Suspension arm for the right side of a factory cart: a hub motor ahead of the pivot, a castor behind it. Datum: middle of the pivot axis; x outboard, y forward, z up, in mm.
- Swings ±4° between legs 74 apart, in two bushes of 18 mm diameter with 3 mm flanges; about 1 mm of end play.
- Motor axle at y = 146, z = 0: 15 mm, with level flats 12 apart, from x = -34.5 to the brake's boss at x = -10.5. It must drop out downwards. A keeper below, 1 mm clear of the arm, has four M5 screws on 12 x 26 centres, tightened to 4 N m: 16 kN in all.
- Castor plate's top at z = 0, y = -92, with four M6 on 48 x 48.
- Rubber buffers of 20 mm diameter, 12 long, standing to z = 22, at (0, -105) and (-22, 179); they take up to 850 and 1,250 N.
- Tyre centred at x = 31, 275 N in normal running, 1,500 N at worst.
- 200 a year.

The tyre pulls 31 mm to one side of the pivot, so the arm must resist twist as well as bending. I mill it from 6061-T6. The hub is 67 mm wide and spreads the two bushes; with their flanges it fills 73 of the 74 mm.

Ahead of the hub the arm narrows to 23 mm, to fit inboard of the brake, and stays 32 mm deep. At the axle only its upper half remains, with a 15.1 mm groove that seats the upper flat. The keeper closes it from below, so the wheel drops out. Above the groove, a top at z = 16 would leave 10 mm: 1,250 N x 33 mm on 383 mm³ gives 108 MPa in bending, about two fifths of yield. The keeper's screws bend it the same way: 8,000 N on each side, 8.5 mm beyond the edge of the axle's flat, give 178 MPa more. That makes 286 MPa against a yield of 276, and the twist of 1,500 N x 53 mm comes on top, with up to 137 MPa of shear. So the top rises to z = 22 between y = 120 and y = 164, where there is room. With 16 mm above the groove, and so 981 mm³, the bending falls to 111 MPa and the shear to 59; together they come to about 150 MPa, a little over half of yield. The section still needs a test.

The heel is 16 mm thick, with its underside at the castor's plate. The buffers press into 19 mm seats, 6 mm deep, with a lead-in. A 4.2 mm vent lets the trapped air out. The inner corners are rounded, the groove's two with a 2 mm radius, which clears the axle.

CAD program (CadQuery, mm):

```python
"""Right rocker. A rear castor under its heel, a wide hub on the pivot, and a narrow toe that holds the motor's axle beside the brake."""

import cadquery as cq

HEAVY = 4
LEAD_IN = 0.5
WALL_X = 118
CASTOR_X = 159
CASTOR_Y = 238
CASTOR_PITCH = 48
AXLE_D = 15
AXLE_FLATS = 12
CLAMP_L = 40
CLAMP_GAP = 1
CLAMP_PITCH = (12, 26)
GROOVE_W = AXLE_D + 0.1
GROOVE_R = 2  # clears the axle
BUSH_D = 18
BUSH_FLANGE = 3
END_PLAY = 1
ARM_L = 146
ARM_BAR = 32
CLEVIS_W = 2 * (CASTOR_X - WALL_X)
ARM_W = CLEVIS_W - 2 * (HEAVY + BUSH_FLANGE) - END_PLAY
ARM_HEEL, HEEL_R = CASTOR_Y - ARM_L + 31, 13  # behind the pivot
ARM_STEP, ARM_TOE, TOE_W, TOE_R, ROOT_R = ARM_L - CLAMP_L / 2 - 4, ARM_L + 46, 23, 4, 3  # ahead of it
TOE_X = (TOE_W - ARM_W) / 2
RISE_FROM, RISE_TO, RISE_TOP = ARM_L - 26, ARM_L + 18, 22  # the thicker top over the axle's groove
BUFFER_SEAT_D = 19
BUFFER_SEAT = 6
BUFFERS_AT = ((0, 18 - ARM_HEEL), (TOE_X, ARM_TOE - 13))
BUFFER_VENT = 4.2  # lets the air out of the seat as the buffer is pressed in


def rim(d):
    """Picks the circular edges of a diameter."""
    return lambda e: e.geomType() == "CIRCLE" and abs(e.radius() - d / 2) < 0.01


def rocker_plan():
    half, hub = ARM_W / 2, ARM_BAR / 2
    return (
        cq.Workplane("XY")
        .polyline([(-half, -ARM_HEEL), (half, -ARM_HEEL), (half, hub), (TOE_W - half, hub), (TOE_W - half, ARM_TOE), (-half, ARM_TOE)])
        .close()
        .extrude(ARM_BAR, both=True)
        .edges("|Z and <Y").fillet(HEEL_R)
        .edges(cq.selectors.NearestToPointSelector((TOE_W - half, hub, 0))).fillet(HEEL_R)
        .edges("|Z and >Y").fillet(TOE_R)
        .edges(cq.selectors.NearestToPointSelector((half, hub, 0))).fillet(TOE_R)
    )


half = ARM_BAR / 2
side = [(-ARM_HEEL, 0), (-half, 0), (-half, -half), (ARM_STEP, -half), (ARM_STEP, CLAMP_GAP / 2), (ARM_TOE, CLAMP_GAP / 2), (ARM_TOE, half),
        (RISE_TO, half), (RISE_TO, RISE_TOP), (RISE_FROM, RISE_TOP), (RISE_FROM, half), (-ARM_HEEL, half)]
roots = [cq.Vector(0, *side[k]) for k in (1, 4, 7, 10)]

groove = (
    cq.Workplane("XY", origin=(TOE_X, ARM_L, 0))
    .box(TOE_W, GROOVE_W, AXLE_FLATS)
    .edges("|X and >Z").fillet(GROOVE_R)
)

rocker = (
    cq.Workplane("YZ")
    .polyline(side).close()
    .extrude(ARM_W / 2, both=True)
    .edges("|X").filter(lambda e: any((e.Center() - p).Length < 0.01 for p in roots))
    .fillet(ROOT_R)
    .intersect(rocker_plan())
)

# 18 H7 for the bushes
rocker = (
    rocker.copyWorkplane(cq.Workplane("YZ", origin=(ARM_W / 2, 0, 0)))
    .pushPoints([(0, 0)]).hole(BUSH_D)
    .edges().filter(rim(BUSH_D)).chamfer(LEAD_IN)
    .cut(groove)
)

rocker = (
    rocker.copyWorkplane(cq.Workplane("XY", origin=(TOE_X, ARM_L, RISE_TOP)))
    .rarray(*CLAMP_PITCH, 2, 2).hole(5)
    .copyWorkplane(cq.Workplane("XY", origin=(0, ARM_L - CASTOR_Y, half)))
    .rarray(CASTOR_PITCH, CASTOR_PITCH, 2, 2).hole(6)
    .copyWorkplane(cq.Workplane("XY", origin=(0, 0, half)))
    .pushPoints(BUFFERS_AT).cboreHole(BUFFER_VENT, BUFFER_SEAT_D, BUFFER_SEAT)
    .edges().filter(rim(BUFFER_SEAT_D)).edges(">Z").chamfer(LEAD_IN)
)

result = rocker
```
